A hand lever's steel block swings 49° on this part, between two aluminium cheeks. Datum: the middle of the block, along the pivot axis.
- Block: 16 mm wide, ground hole of 8.00 mm.
- Cheeks: 16.2 mm apart, each 5.6 mm thick at the pivot, reamed holes of 8.00 mm. Their outer faces are 13.7 mm from the middle.
- Free space reaches 21 mm from the middle on both sides.
- Worst load: 1.9 kN across the axis, from the block, when the lever is pulled hard against its stop.
- A few strokes a day, greased at assembly.
- It must go in from the side after the block is in place, stay in by itself, and come out again for service.
- Quantity: 10,000 a year.

Bending decides the strength. With 0.95 kN at each cheek, 10.9 mm from the middle, and the block's load spread over its width, the moment is 950 × (10.9 − 4) = 6.6 N m. On a 7.96 mm pin that is 6,600 / 49.5 = 133 MPa, easy for 16MnCr5. The case-hardened, ground surface resists wear from the block.

A diameter of 7.96 mm gives 0.04 mm of play in the holes, so the pin slides in by hand and holds grease. Bearing pressure on the aluminium is 950 / (7.96 × 5.6) = 21 MPa.

Two grooves, 6 mm in diameter and 0.8 mm wide, take standard E-clips. They start 14 mm from the middle, just outside the cheeks, where the pin carries no bending. The length of 34 mm leaves 2.2 mm beyond each groove, and both ends are chamfered for entry.

The part in CadQuery (millimetres):

```python
"""Pivot pin."""

import cadquery as cq

CHEEKS_W = 28
PIVOT_HOLE = 8
PIVOT_D = 7.96
PIVOT_L = 34
CLIP_GROOVE_D = 6
CLIP_GROOVE_W = 0.8


def make_ring(outer, inner, length):
    return cq.Workplane("XY").circle(outer / 2).circle(inner / 2).extrude(length)


pin = (
    cq.Workplane("XY")
    .circle(PIVOT_D / 2)
    .extrude(PIVOT_L / 2, both=True)
    .faces("<Z or >Z")
    .edges()
    .chamfer(0.5)
)
ring = make_ring(PIVOT_HOLE + 1, CLIP_GROOVE_D, CLIP_GROOVE_W)
for z in (CHEEKS_W / 2, -CHEEKS_W / 2 - CLIP_GROOVE_W):
    pin = pin.cut(ring.translate((0, 0, z)))

result = pin
```
